A satellite receiver with a compass stands on a folding mast above an aircraft's hub. This part is the mast itself. Heights are from its pivot.

- It pivots on a fixed 2.5 mm pin across a slot, 6.2 mm wide, whose floor lies 3.15 mm below the pin. It must turn through 91°.
- A sliding collar locks it upright, guided on it up to 24.5 mm. The collar's spring needs a stop at 42.5 mm that can be taken off.
- The receiver's dish has a 6.1 mm bore, 11 mm deep, whose end sits at 111 mm.
- A careless hand may push the receiver with 20 N, 122 mm up.
- It must not disturb the compass.
- Used outdoors, 120 a year.

Steel would be stronger than needed and could disturb the compass, so I use 7075 aluminium. Slot and dish both suit a 6 mm rod, which comes as drawn stock and needs only lathe work and one cross hole.

The rod ends 111 mm above the pivot. Its foot is a 3 mm radius ball round the pivot's axis, so it turns over the slot's floor with 0.15 mm to spare. The cross hole is reamed to 2.53 mm, 0.03 mm over the pin.

An E-clip makes the removable spring stop. Its groove, 0.75 mm wide, starts at 42.5 mm and leaves a 5 mm core, the weakest section above the collar. A 20 N push there gives 20 x 79.5 = 1,590 N mm, or 130 MPa, about a quarter of the alloy's yield.

Anodising gives the collar a hard surface to slide on.

The model, in CadQuery:

```python
"""Mast rod."""

import math
import cadquery as cq

CLIPS = {4: (9, 0.7), 5: (11, 0.7)}  # DIN 6799 by groove: outside, thickness
CLIP_PLAY = 0.05
MAST_PIN_D = 2.5
ROD_D, ROD_L, ROD_CLIP_Z = 6, 111, 42.5  # above the pin
LOCK_PLAY = 0.03

ROD_GROOVE = (ROD_CLIP_Z, ROD_CLIP_Z + CLIPS[5][1] + CLIP_PLAY)

r = ROD_D / 2
rod = (
    cq.Workplane("XZ")
    .moveTo(0, -r)
    .threePointArc((r * math.sqrt(0.5), -r * math.sqrt(0.5)), (r, 0))
    .lineTo(r, ROD_GROOVE[0])
    .lineTo(2.5, ROD_GROOVE[0])
    .lineTo(2.5, ROD_GROOVE[1])
    .lineTo(r, ROD_GROOVE[1])
    .lineTo(r, ROD_L)
    .lineTo(0, ROD_L)
    .close()
    .revolve(360, (0, 0, 0), (0, 1, 0))
)

pivot = cq.Workplane("YZ", origin=(-r, 0, 0)).circle((MAST_PIN_D + LOCK_PLAY) / 2).extrude(ROD_D)

result = rod.cut(pivot)
```
